Eight wet steel pins, 1.549 mm in diameter, dip 8 mm through this lid into a suction chamber that dries them with air drawn past at 0.1 bar, hundreds of times a day. They fill one long row of a head that has 8 × 4 places at 4.5 mm pitch, centred over the chamber, and a 0.5 mm plastic mask on top of the lid blanks the holes that have no pin. The chamber's body is 78 × 35 mm with an opening of 50 × 23 mm under a rubber gasket; from its centre it has M3 threads at (±33, ±12) and 3 mm dowels at (±32, 0) that stand up through the gasket. The pins must never touch the lid, although the dowels' distance may vary by some tenths.

The air has to rush closely past each pin, yet the pin must not touch. Holes of 2.2 mm leave 0.33 mm all round, and eight pins leave 8 × 1.9 = 15 mm² for the air. All 32 places are cut, and the mask must cover the 24 without a pin: open, they would let air in through another 24 × 3.8 = 91 mm².

Position matters most, so the left dowel sits in a reamed hole. The right one sits in a slot of 4.7 × 3.2 mm, free along the line between the dowels. Its 0.1 mm of play to either side turns the lid so little that the farthest hole moves 0.08 mm, a quarter of a pin's room.

Stainless 304 stands the constant wetting. At 0.8 mm it is thin enough for clean laser-cut holes, and the suction loads it with only 0.01 N/mm² × 1150 mm² = 11.5 N. The blank follows the body's outline; it is tumbled to take the burrs off and blackened.

CAD program (build123d, mm):

```python
"""Dryer lid."""

from functools import cache
from build123d import *

UP = (0, 0, 1)


def both(half, about=0):
    return (about - half, about + half)


def grid(us, vs):
    return [(u, v) for u in (us if isinstance(us, (tuple, list)) else [us]) for v in (vs if isinstance(vs, (tuple, list)) else [vs])]


def row(count, step, middle=0):
    return [middle + step * (k - (count - 1) / 2) for k in range(count)]


clearance = {2.5: 2.9, 3: 3.4, 4: 4.5, 5: 5.5, 6: 6.6}
dowel_d, dowel_l = 4, 12
small_dowel_d, small_dowel_l, small_dowel_out = 3, 8, 3
well_pitch = 4.5
head_bores = grid(row(8, well_pitch), row(4, well_pitch))
station_w = 78
dryer_l = 35
dryer_lid_t = 0.8
dryer_hole = 2.2
dryer_corners = grid(both(33), both(12))
lid_dowels = grid(both(32), 0)
lid_slot = (small_dowel_d + 1.7, small_dowel_d + 0.2)  # takes the lid's second dowel, and is free along the pair's line


def seats(way, level, points):
    """Places on the face that looks toward way and lies at level; points are in the other two axes."""
    k = [abs(c) for c in way].index(1)
    return [Plane(origin=(*p[:k], level, *p[k:]), x_dir=(0, 1, 0) if k == 0 else (1, 0, 0), z_dir=way).location for p in points]


def turned(*profile):
    """A solid about Z through the corners (diameter, z)."""
    corners = [(0, profile[0][1]), *profile, (0, profile[-1][1])]
    return Solid.revolve(Face(Wire.make_polygon([(d / 2, 0, z) for d, z in corners])), 360, Axis.Z)


def bore(way, level, points, *profile):
    """Holes through the corners (diameter, depth)."""
    tool = turned(*((d, -depth) for d, depth in profile))
    add([at * tool for at in seats(way, level, points)], mode=Mode.SUBTRACT)


def drilled(d, way, level, points, depth):
    bore(way, level, points, (d, 0), (d, depth))


def cleared(m, way, level, points, depth):
    drilled(clearance[m], way, level, points, depth)


def reamed(way, level, points, press=False, through=None, d=dowel_d, depth=dowel_l / 2 + 0.5):
    """Dowel holes: 0.02 tight in one piece, 0.02 free in the other."""
    size, depth = d - 0.02 if press else d + 0.02, through or depth
    bore(way, level, points, (size, 0), (size, depth), *([] if through else [(d - 0.2, depth), (d - 0.2, depth + 0.6)]))


def small_reamed(way, level, points, press=False, through=None):
    reamed(way, level, points, press, through, small_dowel_d, (small_dowel_l - small_dowel_out if press else small_dowel_out) + 0.5)


@cache
def make_dryer_lid():
    """A hole for each of the head's 32 bores: a pin's whole wetted length goes through, and the air rushes down the gap round it. A reamed hole locates the lid, and a slot keeps it from turning."""
    with BuildPart() as part:
        with BuildSketch():
            RectangleRounded(station_w, dryer_l, 1.5)
            with Locations(lid_dowels[1]):
                SlotOverall(*lid_slot, mode=Mode.SUBTRACT)
        extrude(amount=dryer_lid_t)
        drilled(dryer_hole, UP, dryer_lid_t, head_bores, dryer_lid_t)
        cleared(3, UP, dryer_lid_t, dryer_corners, dryer_lid_t)
        small_reamed(UP, dryer_lid_t, lid_dowels[:1], through=dryer_lid_t)
    return part.part


result = make_dryer_lid()
```
